The open side of an oil-filled gearbox needs a cover that also carries one end of the output shaft. Measure z outwards along the output axis from the wheel's mid-plane.

- Case: 56 mm bore, joint face at z=20, four M4 threads on a 65 mm circle, 24° either side of the horizontal line. The case clears a radius of 39 mm round the cover.
- Wheel hub: ends at z=8.
- Ball bearing: 42 mm outside, z=10.5 to 19.5, with a 0.3 mm shim behind it.
- Shaft seal: 40 mm outside, 7 wide, outer face at z=27.
- Machine frame: 50 h8 ring reaching z=32; four M6 on a 65 mm circle, on the horizontal and vertical lines, faces at z=30, screws up to 9 mm deep.

The bearing brings up to 1.8 kN radially. The joint must stay oil-tight when warm. We build 30,000 a year.

Bearing, seal and case bore must share one axis, so I turn the spigot, bearing seat and seal bore in one chucking. The blank is an A380 aluminium die casting with a straight pull, which suits 30,000 a year.

The spigot is 55.97 mm in the 56 mm bore and reaches z=10, 2 mm clear of the wheel hub. The bearing sits in it over its full width. A 1 mm step between the 42 and 40 mm bores backs the shim.

A groove 2 mm wide with a 53.7 mm floor takes a 1.5 mm O-ring cord. The gap is 1.15 mm, so the cord is squeezed 23%.

The plate is 4 mm thick under the M4 heads. Four tapered lugs rise to z=30 and give the M6 screws 10 mm of metal. Blind slots cored under the lugs make these thick places less likely to cast porous.

The part in CadQuery (millimetres):

```python
"""Side cover."""

from math import cos, hypot, radians, sin, tan
import cadquery as cq

DRAFT = 1
CORE_DRAFT = 2
STOCK = 0.5
BLEND = 1
SMALL_BLEND = 0.8
OUTPUT_BEARING = (25, 42, 9)
OUTPUT_SEAL = (25, 40, 7)
OUTPUT_SEAT_R = OUTPUT_BEARING[1] / 2
OUTPUT_SEAL_R = OUTPUT_SEAL[1] / 2
SHIM = (35, 42, 0.3)
END_PLAY = 0.02
PLAY = 0.015
EDGE, COUNTERSINK = 0.5, 0.3
CHAMBER_HALF = 14.5
CHEEK_R = 38.6
JOINT_X = 20
JOINT_R = 37
SPOTFACE_R = 39
OPENING_R = 28
LUG_X, LUG_CIRCLE, LUG_TIP, LUG_TAPER, HUB_R = 30, 65, 13, 10, 25.6
RING_R = 25
RING_X = 32
MOUTH_R = 21
MOUTH_X = 28
BEARING_X = 19.5
SLOT_R, SLOT_W, SLOT_T, SLOT_SPREAD, SLOT_X = 24, 5, 3, 9, 22
SHOULDER_X = BEARING_X + SHIM[2] + END_PLAY / 2  # room behind the bearing for its shim and half the shaft's end play
LUG_TAP = (6, 1, 10, 12.5)
COVER_T, COVER_SPIGOT_X, COVER_HOLE, COVER_SCREW_ANGLE = 4, 10, 4.5, 24
GLAND_X, GLAND_W, GLAND_R = 17, 2, 26.85


def polar(r, angle):
    return r * cos(radians(angle)), r * sin(radians(angle))


def lean(length, angle=CORE_DRAFT):
    return length * tan(radians(angle))


LUG_HOLES = [polar(LUG_CIRCLE / 2, a) for a in range(0, 360, 90)]
COVER_SCREWS = [polar(LUG_CIRCLE / 2, a + way * COVER_SCREW_ANGLE) for a in (0, 180) for way in (-1, 1)]


def turned(profile):
    """A profile of (radius, height) revolved about the Z axis."""
    return cq.Workplane("XZ").polyline(profile).close().revolve(360, (0, 0, 0), (0, 1, 0))


def hub_and_lugs(foot):
    """The hub with four tapered lugs, as cast; the cheek's rim trims their tips."""
    reach = CHEEK_R + 3
    root, tip = LUG_TIP / 2 + lean(CHEEK_R, LUG_TAPER), LUG_TIP / 2 - lean(reach - CHEEK_R, LUG_TAPER)
    lug = (
        cq.Workplane("XY", origin=(0, 0, foot))
        .polyline([(0, -root), (reach, -tip), (reach, tip), (0, root)])
        .close()
        .extrude(LUG_X + STOCK - foot, taper=DRAFT)
    )
    top = RING_X + STOCK
    star = turned([(0, foot), (HUB_R + lean(top - foot, DRAFT), foot), (HUB_R, top), (0, top)])
    for angle in range(0, 360, 90):
        star = star.union(lug.rotate((0, 0, 0), (0, 0, 1), angle))
    return star


def cheek_rim():
    top = RING_X + 1
    return turned([(0, 0), (CHEEK_R + lean(CHAMBER_HALF, DRAFT), 0), (CHEEK_R - lean(top - CHAMBER_HALF, DRAFT), top), (0, top)])


def slot_cores(start, end, angles):
    """Pairs of blades that thin the casting round a bearing seat; the seat stays whole, with a web behind it."""
    blade = (
        cq.Workplane("XY", origin=(0, 0, start))
        .center(SLOT_R, 0)
        .slot2D(SLOT_W, SLOT_T, 90)
        .extrude(end - start, taper=CORE_DRAFT)
        .faces(">Z")
        .edges()
        .fillet(SMALL_BLEND)
    )
    return [blade.rotate((0, 0, 0), (0, 0, 1), angle + way * SLOT_SPREAD) for angle in angles for way in (-1, 1)]


def mounting_cuts(start):
    """What is machined off the casting: bearing seat from z = start to its shoulder, seal seat, mouth, centring ring and lug faces."""
    ring = RING_R - PLAY
    return turned([(0, start), (OUTPUT_SEAT_R + EDGE, start), (OUTPUT_SEAT_R, start + EDGE), (OUTPUT_SEAT_R, SHOULDER_X),
                   (OUTPUT_SEAL_R, SHOULDER_X), (OUTPUT_SEAL_R, MOUTH_X - EDGE), (OUTPUT_SEAL_R + EDGE, MOUTH_X), (MOUTH_R, MOUTH_X),
                   (MOUTH_R, RING_X - EDGE), (MOUTH_R + EDGE, RING_X), (ring - EDGE, RING_X), (ring, RING_X - EDGE),
                   (ring, LUG_X), (SPOTFACE_R, LUG_X), (SPOTFACE_R, RING_X + 1), (0, RING_X + 1)])


def cover_casting():
    joint, back, end = JOINT_X - STOCK, JOINT_X + COVER_T, COVER_SPIGOT_X - STOCK

    def inside_corner(edge):
        """Whether the edge lies at the foot of the hub or a lug, or between the two."""
        middle = edge.positionAt(0.5)
        radius = hypot(middle.x, middle.y)
        if abs(middle.z - back) < 0.1:
            return radius < JOINT_R - 1
        return back < middle.z < LUG_X + STOCK + 0.1 and radius < HUB_R + 0.5

    casting = (
        turned([(0, joint), (JOINT_R, joint), (JOINT_R - lean(back - joint), back), (0, back)])
        .union(hub_and_lugs(joint))
        .edges()
        .filter(inside_corner)
        .fillet(BLEND)
        .intersect(cheek_rim())
        .union(cq.Workplane("XY", origin=(0, 0, end)).circle(OPENING_R + 0.4).extrude(JOINT_X - end))
    )
    for blade in slot_cores(end, SLOT_X, range(0, 360, 90)):
        casting = casting.cut(blade)
    return casting


r, gland = OPENING_R - PLAY, (GLAND_X - GLAND_W / 2, GLAND_X + GLAND_W / 2)
cover = (
    cover_casting()
    .cut(mounting_cuts(COVER_SPIGOT_X))
    .cut(turned([(0, 0), (0, COVER_SPIGOT_X), (r - EDGE, COVER_SPIGOT_X), (r, COVER_SPIGOT_X + EDGE), (r, gland[0]), (GLAND_R, gland[0]),
                 (GLAND_R, gland[1]), (r, gland[1]), (r, JOINT_X), (SPOTFACE_R, JOINT_X), (SPOTFACE_R, 0)]))
    .copyWorkplane(cq.Workplane("XY", origin=(0, 0, LUG_X)))
    .pushPoints(LUG_HOLES)
    .cskHole(LUG_TAP[0], LUG_TAP[0] + 2 * COUNTERSINK, 90)
    .pushPoints(COVER_SCREWS)
    .hole(COVER_HOLE)
)

result = cover
```
